This part closes the front of a tablet case: it snaps onto a hard tray, holds the tablet in, and comes off with a thumbnail once the outer rubber skin is peeled away. Datum: centre of the tablet's back, z pointing out of the back, y up.

The glass lies at z -9, with a 108 x 172 display in the middle and a camera at (0, 93.5). The tray's outline is 124.2 x 202.2, corners R11.1, with its rim at z -8.9. It has ten barbs, 5 wide and 1 proud, with their catches at z -0.4: on the long sides at y -60, -10 and 68.5, and on the ends at x ±44. In front of the tray's rim, the skin leaves 1.8 mm of room outside the tray's outline; at each barb it leaves 1.7 mm, 11.6 wide, up to z 1.6. Its front lip needs an edge to hook over. We build 30,000 a year.

Ten snaps that open again need a tough plastic that bends without cracking, so the frame is injection-moulded polycarbonate.

The bezel is 2 mm thick. Its 110 x 175 window is 2 mm wider and 3 mm longer than the display, with a chamfered edge, and a 5 mm hole clears the camera.

Each clip is a loop, 11 wide and 1.4 thick, with a 5.6 mm window that drops over the barb. The window runs out through the bezel's edge, so plain steel in the mould forms it without a slide. The clip stands 0.2 off the wall, and after draft about 0.7 mm of barb is caught. Springing over it costs 3 x 1.4 x 0.7 / (2 x 8.6²) = 2% strain. The clip's root is rounded inside, and its tip is chamfered to find the barb and to let a nail in.

A ridge round the face, 1.2 wide and 0.8 high, holds the skin's lip.

The part in FreeCAD (millimetres):

```python
"""Frame."""

import math

import FreeCAD as App
import Part
from FreeCAD import Vector

TABLET_W, TABLET_H, TABLET_T, TABLET_R = 120, 198, 9, 9
FRONT_Z = -13.5
DRAFT, PLAY, WALL, GAP, ROOT_R = 1, 0.3, 1.8, 0.1, 0.5
LEAD = 0.6
SHELL_X, SHELL_Y, SHELL_R = (size + PLAY + WALL for size in (TABLET_W / 2, TABLET_H / 2, TABLET_R))
FRAME_T, WINDOW_W, WINDOW_H, WINDOW_R = 2, 110, 175, 3  # clears a 16:10 display of 108 x 172
FRONT_CAMERA_Y, FRONT_CAMERA_D = 93.5, 5
RIDGE_IN, RIDGE_W, RIDGE_H = 0.8, 1.2, 0.8  # the skin's lip hooks over this ridge
CLIP_YS, CLIP_XS = (-60, -10, 68.5), (-44, 44)  # uneven, so that the frame goes on one way round only
CLIP_W, CLIP_T, CLIP_GAP, CLIP_END = 11, 1.4, 0.2, 1.3
BARB_W = 5
BARB_Z = -0.4
FRAME_Z, FRAME_OVER = -TABLET_T - FRAME_T, CLIP_GAP + CLIP_T + GAP
SIDES = (1, -1)
Z_AXIS = Vector(0, 0, 1)
CLIPS = [  # on the wall, x pointing outward
    App.Placement(Vector(s * SHELL_X, y, 0), App.Rotation(Z_AXIS, 90 - 90 * s)) for s in SIDES for y in CLIP_YS
]
CLIPS += [App.Placement(Vector(x, s * SHELL_Y, 0), App.Rotation(Z_AXIS, 90 * s)) for s in SIDES for x in CLIP_XS]


def slab(width, height, radius):
    """A centred slab with round corners, as thick as the frame."""
    box = Part.makeBox(width, height, FRAME_T, Vector(-width / 2, -height / 2, FRAME_Z))
    corners = [edge for edge in box.Edges if abs(edge.Vertexes[0].Z - edge.Vertexes[1].Z) > FRAME_T / 2]
    return box.makeFillet(radius, corners)


def blocks(x, width, height, z0, z1, taper):
    """A drafted block at each clip, centred at x, of this size at z0."""
    inset = (z1 - z0) * math.tan(math.radians(taper))
    w, h = width / 2, height / 2
    block = Part.makeWedge(
        x - w, z0, -h, -h + inset, x - w + inset,
        x + w, z1, h, h - inset, x + w - inset,
    ).rotated(Vector(0, 0, 0), Vector(1, 0, 0), 90)
    placed = []
    for clip in CLIPS:
        copy = block.copy()
        copy.Placement = clip * block.Placement
        placed.append(copy)
    return placed


def ridge():
    """The ridge round the frame's face, as its sides and corners."""
    x, y = SHELL_X - SHELL_R, SHELL_Y - SHELL_R
    outer = SHELL_X - RIDGE_IN
    inner = outer - RIDGE_W
    inset = RIDGE_H * math.tan(math.radians(DRAFT))
    tip = FRAME_Z - RIDGE_H
    profile = Part.Face(
        Part.makePolygon(
            [
                Vector(inner, y, FRAME_Z),
                Vector(outer, y, FRAME_Z),
                Vector(outer - inset, y, tip),
                Vector(inner + inset, y, tip),
                Vector(inner, y, FRAME_Z),
            ]
        )
    )
    centre = Vector(x, y, 0)
    corner = profile.revolve(centre, Z_AXIS, 90)
    half = [
        profile.extrude(Vector(0, -2 * y, 0)),
        corner,
        profile.rotated(centre, Z_AXIS, 90).extrude(Vector(-2 * x, 0, 0)),
        corner.mirror(Vector(0, 0, 0), Vector(1, 0, 0)),
    ]
    return half + [piece.rotated(Vector(0, 0, 0), Z_AXIS, 180) for piece in half]


def clip_windows():
    """The window in each clip; it runs on through the bezel's edge, for the steel that forms it."""
    flare = 2 * (BARB_Z - FRONT_Z) * math.tan(math.radians(DRAFT))
    return blocks(CLIP_T - PLAY, 2 * CLIP_T + flare, BARB_W + 2 * PLAY + flare, FRONT_Z, BARB_Z, DRAFT)


# The front bezel with its looped clips
window = slab(WINDOW_W, WINDOW_H, WINDOW_R)
camera = Part.makeCylinder(FRONT_CAMERA_D / 2, FRAME_T, Vector(0, FRONT_CAMERA_Y, FRAME_Z))
frame = slab(2 * (SHELL_X + FRAME_OVER), 2 * (SHELL_Y + FRAME_OVER), SHELL_R + FRAME_OVER)
frame = frame.cut(window).cut(camera)
face_box = App.BoundBox(
    -SHELL_X, -SHELL_Y, FRAME_Z - FRAME_T / 2,
    SHELL_X, SHELL_Y, FRAME_Z + FRAME_T / 2,
)
frame = frame.makeChamfer(FRAME_T / 2, [edge for edge in frame.Edges if face_box.isInside(edge.BoundBox)])
clips = blocks(CLIP_GAP + CLIP_T / 2, CLIP_T, CLIP_W, -TABLET_T, CLIP_END, DRAFT / 2)
frame = frame.multiFuse(ridge() + clips).removeSplitter()


def inner_edges(body, z):
    """The edge inside each clip at this height."""
    points = [clip.multVec(Vector(CLIP_GAP, 0, z)) for clip in CLIPS]
    return [min(body.Edges, key=lambda edge: edge.CenterOfMass.distanceToPoint(point)) for point in points]


# inside each clip's root and tip
frame = frame.makeFillet(ROOT_R, inner_edges(frame, -TABLET_T))
frame = frame.makeChamfer(LEAD, inner_edges(frame, CLIP_END))
frame = frame.cut(clip_windows())

result = frame
Part.show(result)
```
